A camera quadcopter lands on four hard plastic feet, on grass and tarmac. Please design the pad under each foot, so that it grips and doesn't scratch.

Measure from the heel, on the foot's centreline. The foot is hollow: its sole is a flat rim, 25.5 mm long and at least 21 mm wide outside, with toe corners of 9 mm radius. Two 4.8 mm bosses end flush with it on the centreline, 8 and 18 mm from the heel, each with a round blind hole. Both are 2.6 mm at the mouth and narrow by 0.6° a side; they are 14 and 6.5 mm deep.

The aircraft weighs 853 g, and all of it may come down on one foot. The pad must stay on when it is dragged sideways, and a worn one should pull off by hand. We need 120,000 a year.

Grip and a soft touch call for an elastomer, and TPE can be injection moulded with its pegs in one piece.

The sole is 2 mm thick, 24.5 mm long and 20.4 mm wide, with 7 mm toe corners. It is flush with the foot at the heel and inside its outline elsewhere, so no edge sticks out to catch and peel. The whole 8.4 N on one pad passes through the foot's bosses and rim, over some 50 mm², at under 0.2 MPa, so thickness is a matter of wear.

Two pegs stop it turning. The one 8 mm from the heel is 5.5 mm long. The one at 18 mm, in the shallower hole, is only 4 mm, because squeezed TPE grows longer and keeps its volume: at 5.5 mm, with its barbs, this peg would have 35.2 mm³ and its hole has only 32.7 mm³, so the pad would stand off the foot there by about 0.4 mm, and more with trapped air. At 4 mm it has 25.6 mm³ and leaves 7 mm³ for the air. The stems are 2.85 mm, a light squeeze in 2.6 mm. Each has two ring barbs of 3.15 mm, tapered toward the tip: they fold going in and bite coming out. The end barb narrows to 2.3 mm, so it finds the hole. The material is soft enough for the barbs to be stripped from a plain mould without slides.

The part in CadQuery (millimetres):

```python
"""Foot pad."""

import math
import cadquery as cq

LEG_HEEL = 132
LEG_TOE = 157.5
PAD_T, PAD_W, TOE_R = 2, 20.4, 7
PAD_PEGS = (140, 150)
PAD_PEG_D = 2.6
PAD_PEG_LENGTHS = (5.5, 4)  # the second hole is shallow, and squeezed TPE keeps its volume
PAD_PRESS = 0.25
PAD_BARB = 0.55


def lean(height, angle):
    return abs(height) * math.tan(math.radians(angle))


def make_peg(length):
    """A peg on the pad, about its own axis."""
    r = (PAD_PEG_D + PAD_PRESS) / 2
    barb_r = (PAD_PEG_D + PAD_BARB) / 2
    ring = PAD_T + 2
    tip = PAD_T + length - 1
    return (
        cq.Workplane("XZ")
        .polyline([
            (0, PAD_T),
            (r, PAD_T),
            (r, ring),
            (barb_r, ring),
            (r, ring + (barb_r - r) / lean(1, 11)),
            (r, tip),
            (barb_r, tip),
            (barb_r - lean(1, 22), tip + 1),
            (0, tip + 1),
        ])
        .close()
        .revolve(360, (0, 0), (0, 1))
    )


def make_foot_pad():
    """About its heel."""
    pad = (
        cq.Workplane("XY")
        .box(LEG_TOE - 1 - LEG_HEEL, PAD_W, PAD_T, centered=(False, True, False))
        .edges("|Z and >X")
        .fillet(TOE_R)
    )
    for u, length in zip(PAD_PEGS, PAD_PEG_LENGTHS):  # pegs with two ring barbs, the second of which leads in
        pad = pad.union(make_peg(length).translate((u - LEG_HEEL, 0, 0)))
    return pad


result = make_foot_pad()
```
